- Job: a machine's gripper pulls a BT40 toolholder into the spindle by this part, and coolant flows through it.
- Datum: the holder's end face, up positive.
- Holder: M16 x 2 tapped hole, shank to -25 mm; 17 mm counterbore, h7 pilot to -5 mm; flange at most 23 mm across.
- Gripper: 45 degree face, 15 mm across at +28; neck 10 mm; both diameters 0 to -0.1. Top at +35. The head must spread the fingers as it enters, and they rub it at every change.
- Seal: carries a 14 x 1.5 mm nitrile O-ring that seals in the counterbore.
- Spanner: 19 mm, 88 N m.
- Pull: 15 kN working, 30 kN proof. Tightening preload: up to 34 kN.
- Coolant: emulsion, 70 bar, 20 l/min, at most 10 bar lost.
- 4,000 a year, in batches.

Rubbing fingers want a hard skin, and repeated pull wants a tough core, so this is 16MnCr5, carburised except on nose, thread and relief and in the bore. It is turned from 24 mm bar, since 4,000 a year would hardly pay for forging dies, then ground on head, neck, pilot and seat.

- **Bore, 4 mm:** 3 mm would lose over 11 bar. The neck keeps 65 mm², or 230 N/mm² at 15 kN. Its 60 degree mouths are grinding centres.
- **Head:** a 30 degree cone spreads the fingers. The 1 mm radius under it leaves most of the pulling face free.
- **Flats:** 18.9 mm apart, ending 1.8 mm above the seat, which stays a full ring of 104 mm² and bears 330 N/mm² at full preload.
- **Groove:** root 14.6 mm, width 2 mm, for 18% squeeze.
- **Undercut between pilot and seat:** the wheel's corner runs free.
- **Relief, 13 mm:** below the thread's root, so the threading tool runs out.

CAD program (FreeCAD, mm):

```python
"""Stud."""

import FreeCAD as App
import Part
from FreeCAD import Vector
from math import radians, sin, tan

LENGTH = 60
SEAT_Z = 25  # the face that bears on the holder's small end
NOSE_D, NOSE_L, NOSE_CHAMFER = 13, 2.7, 0.5
PITCH = 2
THREAD_ANGLE = 60
CREST_D, ROOT_D, ROOT_W = 15.9, 13.45, 0.35  # pitch diameter 14.58; the rounded root is drawn flat
THREAD_TOP_Z = 16  # six full turns, which strip at about twice the load that breaks the relief
RUN_IN_Z, TURNS = 2, 8  # the groove begins on the +x side, clear of the nose
RELIEF_D, RELIEF_R = 13, 0.8
PILOT_D, PILOT_L, EDGE_BREAK = 17 - 0.01, 5, 0.2
RING_Z = 22.4
GROOVE_D, GROOVE_W, GROOVE_R = 14.6, 2, 0.2  # in a 17 mm bore: 18% squeeze, 71% fill
UNDERCUT_L, UNDERCUT_R = 0.8, 0.4  # it leaves the pilot at 45 degrees
SEAT_INNER_D, UNDERCUT_ANGLE = 19, 3  # where and how steeply it runs out into the seat
COLLAR_D, COLLAR_H, COLLAR_CHAMFER = 23, 1.3, 0.4
FLANGE_D, FLANGE_H, FLANGE_CHAMFER = 22.4, 6, 0.6
FLATS_AF, FLATS_H, FLATS_R = 19 - 0.1, 4.2, 0.5
NECK_D, NECK_R = 10 - 0.05, 1
FOOT_D, FOOT_R, FOOT_TOP_Z = NECK_D + 0.3, 4, 36  # the neck's foot is left as turned
HEAD_D, PULL_H, PULL_ANGLE = 15 - 0.05, 28, 45
LEAD_H, LEAD_ANGLE, TOP_R = 4, 30, 1
BORE_D = 4
MOUTH_D, MOUTH_ANGLE = 6, 60
FLANK = tan(radians(THREAD_ANGLE / 2))
THREAD_FOOT_Z = NOSE_L + (CREST_D - NOSE_D) / 2 * FLANK
RELIEF_Z = THREAD_TOP_Z + (CREST_D - RELIEF_D) / 2
PILOT_Z = SEAT_Z - PILOT_L
UNDERCUT_Z, UNDERCUT_SLOPE = SEAT_Z - UNDERCUT_L, tan(radians(UNDERCUT_ANGLE))
UNDERCUT_RUN = (UNDERCUT_L + (SEAT_INNER_D - PILOT_D) / 2 * UNDERCUT_SLOPE) / (1 - UNDERCUT_SLOPE)  # to where its flanks meet
COLLAR_TOP_Z = SEAT_Z + COLLAR_H
FLANGE_FOOT_Z = COLLAR_TOP_Z + (COLLAR_D - FLANGE_D) / 2
FLANGE_TOP_Z = SEAT_Z + FLANGE_H
LEDGE_Z = FLANGE_TOP_Z - FLATS_H
NECK_FOOT_Z = FOOT_TOP_Z + FOOT_D - NECK_D
PULL_Z = SEAT_Z + PULL_H
NECK_TOP_Z = PULL_Z - (HEAD_D - NECK_D) / 2 / tan(radians(PULL_ANGLE))
LEAD_Z = LENGTH - LEAD_H
TOP_D = HEAD_D - 2 * LEAD_H * tan(radians(LEAD_ANGLE))
MOUTH_H = (MOUTH_D - BORE_D) / 2 / tan(radians(MOUTH_ANGLE / 2))
NOSE = [(NOSE_D / 2 - NOSE_CHAMFER, 0), (NOSE_D / 2, NOSE_CHAMFER), (NOSE_D / 2, NOSE_L), (CREST_D / 2, THREAD_FOOT_Z)]
RELIEF = [(CREST_D / 2, THREAD_TOP_Z), (RELIEF_D / 2, RELIEF_Z, RELIEF_R), (RELIEF_D / 2, PILOT_Z, RELIEF_R)]
PILOT = [(PILOT_D / 2 - EDGE_BREAK, PILOT_Z), (PILOT_D / 2, PILOT_Z + EDGE_BREAK)]
UNDERCUT = [(PILOT_D / 2, UNDERCUT_Z), (PILOT_D / 2 - UNDERCUT_RUN, UNDERCUT_Z + UNDERCUT_RUN, UNDERCUT_R), (SEAT_INNER_D / 2, SEAT_Z)]
COLLAR = [(COLLAR_D / 2 - COLLAR_CHAMFER, SEAT_Z), (COLLAR_D / 2, SEAT_Z + COLLAR_CHAMFER), (COLLAR_D / 2, COLLAR_TOP_Z)]
FLANGE = [
    (FLANGE_D / 2, FLANGE_FOOT_Z),
    (FLANGE_D / 2, FLANGE_TOP_Z - FLANGE_CHAMFER),
    (FLANGE_D / 2 - FLANGE_CHAMFER, FLANGE_TOP_Z),
    (FOOT_D / 2, FLANGE_TOP_Z, FOOT_R),
]
NECK = [(FOOT_D / 2, FOOT_TOP_Z), (NECK_D / 2, NECK_FOOT_Z), (NECK_D / 2, NECK_TOP_Z, NECK_R)]
HEAD = [(HEAD_D / 2, PULL_Z), (HEAD_D / 2, LEAD_Z), (TOP_D / 2, LENGTH, TOP_R)]
GROOVE_LOW_Z, GROOVE_HIGH_Z = RING_Z - GROOVE_W / 2, RING_Z + GROOVE_W / 2
GROOVE = [
    (PILOT_D / 2, GROOVE_LOW_Z - EDGE_BREAK),
    (PILOT_D / 2 - EDGE_BREAK, GROOVE_LOW_Z),
    (GROOVE_D / 2, GROOVE_LOW_Z, GROOVE_R),
    (GROOVE_D / 2, GROOVE_HIGH_Z, GROOVE_R),
    (PILOT_D / 2 - EDGE_BREAK, GROOVE_HIGH_Z),
    (PILOT_D / 2, GROOVE_HIGH_Z + EDGE_BREAK),
]
# Coolant bore, countersunk at each end
BORE = [(MOUTH_D / 2, LENGTH), (BORE_D / 2, LENGTH - MOUTH_H), (BORE_D / 2, MOUTH_H), (MOUTH_D / 2, 0)]
FLAT = [
    (COLLAR_D / 2, LEDGE_Z),
    (COLLAR_D / 2, FLANGE_TOP_Z + FLANGE_CHAMFER),
    (FLATS_AF / 2 - 2 * FLANGE_CHAMFER, FLANGE_TOP_Z + FLANGE_CHAMFER),
    (FLATS_AF / 2, FLANGE_TOP_Z - FLANGE_CHAMFER),
    (FLATS_AF / 2, LEDGE_Z, FLATS_R),
]


def section(corners):
    """A face in the XZ plane through the corners, with their fillets."""
    points = [Vector(corner[0], 0, corner[1]) for corner in corners]
    edges = []
    last = points[0]  # the first corner is always sharp
    for i in range(1, len(corners)):
        point = points[i]
        if len(corners[i]) == 3:
            radius = corners[i][2]
            back = (points[i - 1] - point).normalize()
            ahead = (points[(i + 1) % len(points)] - point).normalize()
            half = back.getAngle(ahead) / 2
            start = point + back * (radius / tan(half))
            end = point + ahead * (radius / tan(half))
            middle = point + (back + ahead).normalize() * (radius / sin(half) - radius)
            edges.append(Part.LineSegment(last, start).toShape())
            edges.append(Part.Arc(start, middle, end).toShape())
            last = end
        else:
            edges.append(Part.LineSegment(last, point).toShape())
            last = point
    edges.append(Part.LineSegment(last, points[0]).toShape())
    return Part.Face(Part.Wire(edges))


def thread_turn():
    """One turn of the thread's groove."""
    depth = (CREST_D - ROOT_D) / 2 + 0.1
    root, mouth = ROOT_W / 2, ROOT_W / 2 + depth * FLANK
    vee = [(ROOT_D / 2, -root), (ROOT_D / 2 + depth, -mouth), (ROOT_D / 2 + depth, mouth), (ROOT_D / 2, root)]
    helix = Part.makeHelix(PITCH, PITCH, ROOT_D / 2)
    return Part.Wire(helix.Edges).makePipeShell([section(vee).OuterWire], True, True)


outline = section([*NOSE, *RELIEF, *PILOT, *GROOVE, *UNDERCUT, *COLLAR, *FLANGE, *NECK, *HEAD, *BORE])
flat, turn = section(FLAT), thread_turn()
stud = outline.revolve(Vector(0, 0, 0), Vector(0, 0, 1), 360)

# Two spanner flats, opposite each other for balance
flat_cut = flat.translated(Vector(0, -COLLAR_D / 2, 0)).extrude(Vector(0, COLLAR_D, 0))
for side in (0, 180):
    stud = stud.cut(flat_cut.rotated(Vector(0, 0, 0), Vector(0, 0, 1), side))

# Thread
for k in range(TURNS):
    stud = stud.cut(turn.translated(Vector(0, 0, RUN_IN_Z + k * PITCH)))

result = stud
Part.show(result)
```
